A servo motor drives a toothed belt inside a robot's elbow housing. Design what holds the motor to the housing's rear face and lets a fitter set the belt's tension. Sixty a year.

Datum: forearm axis, on that rear face, with v counting down.

- Housing: M6 threads, 14 deep, at 64 either side, v = 185 and 315. The face is 148 wide and ends at v = 383; a belt case lies behind it, 108 wide and open from v = 186 to v = 363. Above that the housing closes it.
- A round cap of radius 165 about the datum sits on the same face.
- Motor: axis at v = 309, 6.7 kg, flange 105 square and 11 thick, pilot 95, four M8 on 115. Its screws come from behind, its shaft points into the housing.
- The belt runs up to a pulley at v = 75 and pulls 500 N at peak. It must be reached at about v = 214, to guide it on and gauge it; that access gets a lid, held by two M4 screws.

Chips and mist.

All the interfaces lie in one plane, so a flat plate does it: S235, 9.53 mm thick, laser cut, tapped and painted. The thickness gives the M8 motor screws about 9 mm of thread, so no nuts are needed inside the belt case.

- Motor: a hole of 95.4 centres the pilot, with four M8 threads round it.
- Tension: the four housing holes are slots, 7 × 12, along the belt's run. They allow 3 mm each way, but the round cap stops the plate after 2 mm upward. That leaves 5 mm of travel: 3 to tighten the belt and 2 to slacken it. Once tight, the screws hold the 500 N by friction.
- Access: a window of 76 × 44 at v = 214 shows the belt. M4 threads 47 mm to each side take its lid.
- Outline: 152 wide, down to v = 400, so it covers the belt case. The top edge is hollowed and clears the round cap by about 2 mm in the middle.

The model, in FreeCAD:

```python
"""Roll motor plate. The origin is on the forearm axis, in the face that carries the motor; y = -v, and the housing's rear face is at z = 9.53."""

import math
import FreeCAD as App
import Part
from FreeCAD import Vector


def polar(r, degrees, at=(0, 0)):
    return (at[0] + r * math.cos(math.radians(degrees)), at[1] + r * math.sin(math.radians(degrees)))


def circle_of(d, count, start=0, at=(0, 0)):
    return tuple(polar(d / 2, start + k * 360 / count, at) for k in range(count))


def corners(w, h, at=(0, 0)):
    return tuple((at[0] + i * w / 2, at[1] + j * h / 2) for i, j in ((1, 1), (-1, 1), (-1, -1), (1, -1)))


WRIST_MOTOR_PILOT = 95
WRIST_MOTOR_BOLT_CIRCLE = 115
WRIST_MOTOR_SCREW = 8
GEAR_MODULE = 1.5
ROLL_GEAR_TEETH, ROLL_PINION_TEETH = 72, 28
BELT_PITCH = 5
SMALL_PULLEY = 36
LARGE_PULLEY = 60
ROLL_BELT = 710


def belt_span(length):
    """Distance between the pulleys' axes."""
    free = length - (SMALL_PULLEY + LARGE_PULLEY) * BELT_PITCH / 2
    step = (LARGE_PULLEY - SMALL_PULLEY) * BELT_PITCH / math.pi
    return (free + math.sqrt(free**2 - 2 * step**2)) / 4


LAYSHAFT_AT = (0, -GEAR_MODULE * (ROLL_GEAR_TEETH + ROLL_PINION_TEETH) / 2)
ROLL_MOTOR_AT = (0, LAYSHAFT_AT[1] - belt_span(ROLL_BELT))
MOTOR_PLATE_T = 9.53
ROLL_PLATE_BOLTS = corners(128, 130, (0, -250))
BELT_WINDOW, BELT_COVER_BOLTS = (0, -214), ((-47, 0), (47, 0))  # to guide the belt on and gauge its tension
BELT_COVER_SCREW = 4


def outline(points):
    """A polygon; the third number rounds that corner."""
    arcs = []
    for i, (u, v, radius) in enumerate(points):
        corner = Vector(u, v, 0)
        back = (Vector(*points[i - 1][:2], 0) - corner).normalize()
        ahead = (Vector(*points[(i + 1) % len(points)][:2], 0) - corner).normalize()
        half = back.getAngle(ahead) / 2
        reach = radius / math.tan(half)
        middle = corner + (back + ahead).normalize() * (radius / math.sin(half) - radius)
        arcs.append((corner + back * reach, middle, corner + ahead * reach))
    edges = []
    for i, arc in enumerate(arcs):
        edges.append(Part.Arc(*arc).toShape())
        edges.append(Part.LineSegment(arc[2], arcs[(i + 1) % len(arcs)][0]).toShape())
    return Part.Face(Part.Wire(edges))


def rounded(w, h, radius, at=(0, 0)):
    return [(*p, radius) for p in corners(w, h, at)]


def slab(points):
    """An outline, drawn through the thickness of the plate."""
    return outline(points).extrude(Vector(0, 0, MOTOR_PLATE_T))


def hole(d, at):
    return Part.makeCylinder(d / 2, MOTOR_PLATE_T, Vector(*at, 0))


blank = slab([(-76, -400, 8), (76, -400, 8), (76, -150, 3), (30, -167, 60), (-30, -167, 60), (-76, -150, 3)])

tools = [hole(WRIST_MOTOR_PILOT + 0.4, ROLL_MOTOR_AT), slab(rounded(76, 44, 6, BELT_WINDOW))]
tools += [slab(rounded(7, 12, 3.4, at)) for at in ROLL_PLATE_BOLTS]  # slots tension the belt
tools += [hole(WRIST_MOTOR_SCREW, at) for at in circle_of(WRIST_MOTOR_BOLT_CIRCLE, 4, 45, ROLL_MOTOR_AT)]
tools += [hole(BELT_COVER_SCREW, (BELT_WINDOW[0] + u, BELT_WINDOW[1] + v)) for u, v in BELT_COVER_BOLTS]

result = blank.cut(tools)
Part.show(result)
```
